Design the root member of a right robot hand's thumb, which swings about a fixed axis and carries the thumb's bending joint and its drive. Measure radius from the swing axis and height from the upper face of the worm wheel that turns it. The bend axis lies at radius 54.3 and height 51.7 mm, and the thumb leans outward at 45°. There a 6.6 mm tongue with a 7.1 mm long bush turns on a 2.5 mm pin, and a link's anchor pin sits 5 mm from that axis, 45° toward the thumb's back. The drive is 12 mm thick with an M8 × 0.5 nose; it runs parallel to the thumb, 6.2 mm toward the gripping side, with its shoulder 16.2 mm behind the bend axis and its tail 72.5 mm behind. A 4 mm pivot pin enters from above at height 26.7. The wheel has two 2.5 mm dowels, 4.1 mm out from the swing axis and 5.6 mm to either side, and two M2 screws, 7.3 mm out and 2.8 mm to either side. On top, a 2.5 mm pin 5.3 mm out and 5.4 mm toward the index finger stops the swing against a fixed arm. A guide for the drive's cable sits on a flat 4 mm behind the swing axis, with two M2 screws at heights 17.2 and 22, 4.3 mm toward the index finger. Two cover halves take two M2 screws each, one half from either side, 14.2 and 20 mm behind the bend axis and 0.5 mm toward the thumb's back. The thumb tip, 52 mm beyond the bend axis, takes 25 N, which pulls up to 320 N on the drive. 200 a year.

One piece has to hold the swing pivot, the wheel, the drive and the fork in line, so I mill it from 7075. The 12.4 mm way for the drive is drilled first, while the piece is still a block; milling then opens it to a trough along the middle.

The body is 15.6 mm wide, which leaves 1.6 mm beside the drive where it is closed in. At the bend axis it narrows to a 12 mm fork with a 7.2 mm gap and 2.4 mm cheeks. A channel of the same 7.2 mm along the back takes out mass. The two walls left are about 4.2 × 9 mm: 25 N × 87 mm = 2.2 N·m gives roughly 20 MPa.

In the wheel seat two dowel holes carry the swing torque, and two M2 screws only hold the wheel on. A third dowel hole on top takes a stop pin for the swing. The outside is black anodised, with the bores masked.

CAD program (FreeCAD, mm):

```python
"""Thumb base. Origin on the bend axis, z along the thumb, x toward its gripping side.
Places given from the swing axis count their height from 48.3 below the wheel's upper face."""

import math
import FreeCAD as App
import Part
from FreeCAD import Vector

BEND_R, BEND_Z, THUMB_SLANT = 54.3, 100, 45
THUMB_ANCHOR = (5, -45)
FRAME_W = 12
FORK_GAP = 7.2
FORK_DEPTH = 8.3
HUB_R = 3.4
LOBE_R = 2.3
CORNER_R = 1.7
FRAME_REAR = -7.2
PIN_D, PIN_HOLE, LEAD_IN = 2.5, 2.495, 0.3  # an m6 pin is 0.012 tight, which leaves the thinnest eye at 360 MPa
PLAY = 0.03
BRACKET_FRONT = 11.4
BRACKET_R = 4.5
ROD_X = 6.2
THUMB_SEAT = -16.2
NOSE_D = 8
NOSE_L = 6
WHEEL_TOP = 48.3
WHEEL_SCREWS = [(7.3, -2.8), (7.3, 2.8)]
WHEEL_PINS = [(4.1, -5.6), (4.1, 5.6)]
BASE_W, BASE_TOP, BASE_BORE, BASE_CHANNEL = 15.6, 75, 12.4, (-2, -36, 25)  # BASE_CHANNEL: x of its floor, z where it runs out and the radius there
SWIVEL_BORE = 4
SWIVEL_HOLE = SWIVEL_BORE - 0.01
SWING_STOP, STOP_DEPTH = (5.3, 5.4), 4  # a pin in the top that stops the swing against a fixed arm
PIN_DEPTH = 3
GUIDE_SEAT = -4
GUIDE_SCREWS = [(4.3, 65.5), (4.3, 70.3)]
GUIDE_TAPPED = (4.7, 5.4)
BASE_SCREWS = [(-0.5, -20), (-0.5, -14.2)]
X, Y, Z = Vector(1, 0, 0), Vector(0, 1, 0), Vector(0, 0, 1)


def pos(x, y, z, axis=Z, angle=0):
    return App.Placement(Vector(x, y, z), App.Rotation(axis, angle))


THUMB_ON_SWIVEL = pos(BEND_R, 0, BEND_Z, Z, 180) * pos(0, 0, 0, Y, -THUMB_SLANT)
SWIVEL_ON_THUMB = THUMB_ON_SWIVEL.inverse()
GUIDE_HOLES = [pos(GUIDE_SEAT, y, z, Y, -90) for y, z in GUIDE_SCREWS]


def polar(r, angle):
    return r * math.sin(math.radians(angle)), r * math.cos(math.radians(angle))


def outline(corners):
    """Tangent lines round circles (x, z, radius), anticlockwise; a negative radius is an inside corner, 0 a sharp one."""
    following = corners[1:] + corners[:1]
    runs = []
    for (x0, z0, r0), (x1, z1, r1) in zip(corners, following):
        length = math.hypot(x1 - x0, z1 - z0)
        angle = math.atan2(z1 - z0, x1 - x0) - math.acos((r0 - r1) / length)
        out = Vector(math.cos(angle), 0, math.sin(angle))
        runs.append((Vector(x0, 0, z0) + out * r0, Vector(x1, 0, z1) + out * r1))
    edges = []
    for (a, b), (c, d), (x, z, r) in zip(runs, runs[1:] + runs[:1], following):
        edges.append(Part.LineSegment(a, b).toShape())
        if (c - b).Length > 1e-6:
            bulge = (b - a).normalize() - (d - c).normalize()
            middle = Vector(x, 0, z) + bulge.normalize() * abs(r)
            edges.append(Part.Arc(b, middle, c).toShape())
    return Part.Face(Part.Wire(edges))


def slab(face, width):
    """A face in the x-z plane, thickened evenly to both sides."""
    return face.translated(Vector(0, -width / 2, 0)).extrude(Vector(0, width, 0))


def ring(*points):
    """A round piece, from (diameter, z) pairs."""
    corners = [Vector(d / 2, 0, z) for d, z in points]
    return Part.Face(Part.makePolygon(corners + corners[:1])).revolve(Vector(0, 0, 0), Z, 360)


def tapped(d, pitch, thread, drilled):
    """A blind tapped hole from z = 0 down, with its drill point."""
    core = round(d - pitch, 2)
    return ring((0, 0), (d, 0), (d, -thread), (core, -thread), (core, -drilled), (0, -drilled - 0.18 * core))


def pin_hole(depth, d=PIN_HOLE):
    """A reamed hole from z = 0 down, with its lead-in."""
    return ring((0, 0), (d + 2 * LEAD_IN, 0), (d, -LEAD_IN), (d, -depth), (0, -depth))


def placed(shape, place):
    return shape.transformed(place.toMatrix())


def on_thumb(r, z):
    """A place given from the swing axis, in the thumb base's own x and z."""
    p = SWIVEL_ON_THUMB.multVec(Vector(r, 0, z))
    return p.x, p.z


def thumb_base_outline():
    top = THUMB_SEAT + NOSE_L
    heel = BEND_R - (BEND_Z - WHEEL_TOP) - FRAME_REAR / math.cos(math.radians(THUMB_SLANT))
    return outline([
        (*on_thumb(heel, WHEEL_TOP), 0), (*on_thumb(1.5, WHEEL_TOP), 0),
        (*on_thumb(-0.3, 55.2), -2.5), (*on_thumb(-2, 62), 2),
        (*on_thumb(-3, BASE_TOP - 1), 1), (*on_thumb(11, BASE_TOP - 2), 2),
        (4.7, -44.5, -2.5), (3.9, THUMB_SEAT - CORNER_R, -CORNER_R),
        (BRACKET_FRONT, THUMB_SEAT, 0), (BRACKET_FRONT, top, 0), (3.5, top + CORNER_R, -CORNER_R),
        (0, 0, HUB_R), (*polar(*THUMB_ANCHOR), LOBE_R - 0.1), (FRAME_REAR + 2, -3, 2)])


base = slab(thumb_base_outline(), BASE_W)
bracket_edges = [e for e in base.Edges
                 if all(abs(v.X - BRACKET_FRONT) < 0.01 for v in e.Vertexes) and abs(e.CenterOfMass.y) > 1]
base = base.makeFillet(BRACKET_R, bracket_edges)

cheek = (BASE_W - FRAME_W) / 2
for y in (-BASE_W / 2, FRAME_W / 2):
    base = base.cut(Part.makeBox(25, cheek, 10 - THUMB_SEAT - NOSE_L, Vector(-10, y, THUMB_SEAT + NOSE_L)))
base = base.cut(Part.makeBox(20, FORK_GAP, 10 + FORK_DEPTH, Vector(-10, -FORK_GAP / 2, -FORK_DEPTH)))
floor, end, r = BASE_CHANNEL
base = base.cut(slab(outline([(floor - r, end, r), (floor - r, 0, r)]), FORK_GAP))
for x, z in [(0, 0), polar(*THUMB_ANCHOR)]:
    base = base.cut(placed(pin_hole(FRAME_W), pos(x, FRAME_W / 2, z, X, -90)))
base = base.cut(Part.makeCylinder(NOSE_D / 2, NOSE_L + 2, Vector(ROD_X, 0, THUMB_SEAT)))
base = base.cut(Part.makeCylinder(BASE_BORE / 2, 70, Vector(ROD_X, 0, THUMB_SEAT), Vector(0, 0, -1)))
for x, z in BASE_SCREWS:
    for way in (1, -1):
        base = base.cut(placed(tapped(2, 0.4, 4, 4.7), pos(x, way * BASE_W / 2, z, X, -90 * way)))
base = base.cut(placed(pin_hole(16, SWIVEL_HOLE), SWIVEL_ON_THUMB * pos(0, 0, BASE_TOP)))
base = base.cut(placed(pin_hole(STOP_DEPTH + 0.5), SWIVEL_ON_THUMB * pos(*SWING_STOP, BASE_TOP)))
for r, y in WHEEL_PINS:
    base = base.cut(placed(pin_hole(PIN_DEPTH - 0.3, PIN_D + PLAY), SWIVEL_ON_THUMB * pos(r, y, WHEEL_TOP, X, 180)))
for r, y in WHEEL_SCREWS:
    base = base.cut(placed(Part.makeCylinder(1, 9), SWIVEL_ON_THUMB * pos(r, y, WHEEL_TOP)))
for place in GUIDE_HOLES:
    base = base.cut(placed(tapped(2, 0.4, *GUIDE_TAPPED), SWIVEL_ON_THUMB * place))

result = base.removeSplitter()
Part.show(result)
```
